Needed 1,500 times a year, this piece carries 2.2 N m from a slip clutch to the toothed sector that moves a prosthetic hand's fingers (module 0.8, 55 teeth, shift -0.4, axis 26.4 mm away). Along its axis, from the outer face of a 5 x 11 x 5 mm ball bearing whose inner ring is 6.9 mm across, the bearing takes 0 to 5 mm, the sector 5.25 to 9.25, a 6 mm needle bearing without an inner ring 10.4 to 16.4, and the clutch's hub, with a 4 mm square hole that must not slide off, 17.2 to 23.6. The cover leaves 26 mm of length in all, and the gears run in light grease.

The distance leaves 2 × 26.4 / 0.8 - 55 = 11 teeth. So few would be undercut, so they get a shift of +0.4, which also matches the sector's -0.4.

The teeth are cut on the shaft itself. Their root is 7.4 mm across, and a separate pinion on a 5 mm shaft would have 1.2 mm of wall. The needles run straight on the steel, which therefore has to be hard: 16MnCr5, turned, hobbed, case-hardened and ground on both journals, with reliefs for the wheel.

- A 6.6 mm shoulder stops the ball bearing's inner ring and stays clear of the outer one.
- The teeth are 4.25 mm long, slightly more than the sector.
- The square is 3.92 mm, with its corners turned to 5 mm. It is the weakest section in twist: 2,200 / (0.208 × 3.92³) = about 180 MPa.
- A 2.3 mm groove behind it takes a clip that keeps the hub on. The shaft ends at 25.05 mm.

The part in CadQuery (millimetres):

```python
"""Pinion shaft."""

import math
import cadquery as cq


def polar(radius, angle):
    return radius * math.cos(math.radians(angle)), radius * math.sin(math.radians(angle))


PINION_GEAR = (0.8, 11, 0.4)
BACKLASH = 0.04
BEARING_BORE = 5
BEARING_W = 5
BEARING_Y = 0
NEEDLE_BORE = 6
SQUARE = 4
SQUARE_PLAY = 0.08
SQUARE_CORNERS = 5
WHEEL_Y = -14.3
WHEEL_L = 4.3
CLUTCH_Y = -12.2
PLATE_BOSS = -5.4


def stepped(start, *steps):
    """The points (radius, z) of a turned outline."""
    points = []
    for step in steps:
        d, end, first, last = (*step, 0, 0)[:4]
        points += [(d / 2 - first, start), (d / 2, start + first), (d / 2, end - last), (d / 2 - last, end)]
        start = end
    return [p for p, q in zip(points, [None, *points]) if q is None or math.dist(p, q) > 1e-6]


def tip_d(gear):
    module, teeth, shift = gear
    return module * (teeth + 2 + 2 * shift)


def gear_outline(gear):
    """Involute teeth of 20 degrees, one of them on +x."""
    module, teeth, shift = gear
    angle, pitch, tip = math.radians(20), module * teeth / 2, tip_d(gear) / 2
    base, root = pitch * math.cos(angle), tip - 2.25 * module

    def involute(r):
        a = math.acos(min(base / r, 1))
        return math.tan(a) - a

    def half(r):
        thickness = module * (math.pi / 2 + 2 * shift * math.tan(angle)) - BACKLASH
        return math.degrees(thickness / (2 * pitch) + involute(pitch) - involute(r))

    middle = 0.6 * base + 0.4 * tip
    outline = cq.Workplane("XY").moveTo(*polar(root, -half(root)))
    for k in range(teeth):
        at = 360 * k / teeth
        outline = (
            outline.lineTo(*polar(base, at - half(base)))
            .threePointArc(polar(middle, at - half(middle)), polar(tip, at - half(tip)))
            .threePointArc(polar(tip, at), polar(tip, at + half(tip)))
            .threePointArc(polar(middle, at + half(middle)), polar(base, at + half(base)))
            .lineTo(*polar(root, at + half(root)))
            .threePointArc(polar(root, at + 180 / teeth), polar(root, at + 360 / teeth - half(root)))
        )
    return outline.close()


WHEEL_Z = CLUTCH_Y - WHEEL_Y
CLUTCH_L = WHEEL_Z + WHEEL_L
SHAFT_Y = BEARING_Y + BEARING_W
SHAFT_TEETH = BEARING_W + 0.25, BEARING_W + 4.5
SHAFT_SHOULDERS = BEARING_W + 0.02, SHAFT_Y - PLATE_BOSS - 0.2
SHAFT_SQUARE = SHAFT_Y - CLUTCH_Y, SHAFT_Y - CLUTCH_Y + CLUTCH_L + 0.05
JOURNAL_D, SHOULDER_D, RELIEF = (BEARING_BORE + 0.008, NEEDLE_BORE), (6.6, 7.2), (0.3, 0.6)  # m5 and h5

shaft_outline = stepped(
    0,
    (JOURNAL_D[0], SHAFT_SHOULDERS[0] - RELIEF[1], 0.3),
    (BEARING_BORE - RELIEF[0], SHAFT_SHOULDERS[0]),
    (SHOULDER_D[0], SHAFT_TEETH[0]),
    (tip_d(PINION_GEAR), SHAFT_TEETH[1]),
    (SHOULDER_D[1], SHAFT_SHOULDERS[1]),
    (NEEDLE_BORE - RELIEF[0], SHAFT_SHOULDERS[1] + RELIEF[1]),
    (JOURNAL_D[1], SHAFT_SQUARE[0], 0, 0.3),
    (SQUARE_CORNERS, SHAFT_SQUARE[1], 0, 0.25),
    (2.3, SHAFT_SQUARE[1] + 0.65),
    (3.4, SHAFT_SQUARE[1] + 1.4, 0, 0.2),
)

shaft = (
    cq.Workplane("XZ")
    .polyline([*shaft_outline, (0, shaft_outline[-1][1]), (0, shaft_outline[0][1])])
    .close()
    .revolve(360, (0, 0, 0), (0, 1, 0))
)
shaft = shaft.intersect(gear_outline(PINION_GEAR).extrude(SHAFT_SQUARE[1] + 2))

around_square = (
    cq.Workplane("XY", origin=(0, 0, SHAFT_SQUARE[0]))
    .circle(NEEDLE_BORE)
    .rect(SQUARE - SQUARE_PLAY, SQUARE - SQUARE_PLAY)
    .extrude(2 * CLUTCH_L)
)
shaft = shaft.cut(around_square)

result = shaft
```
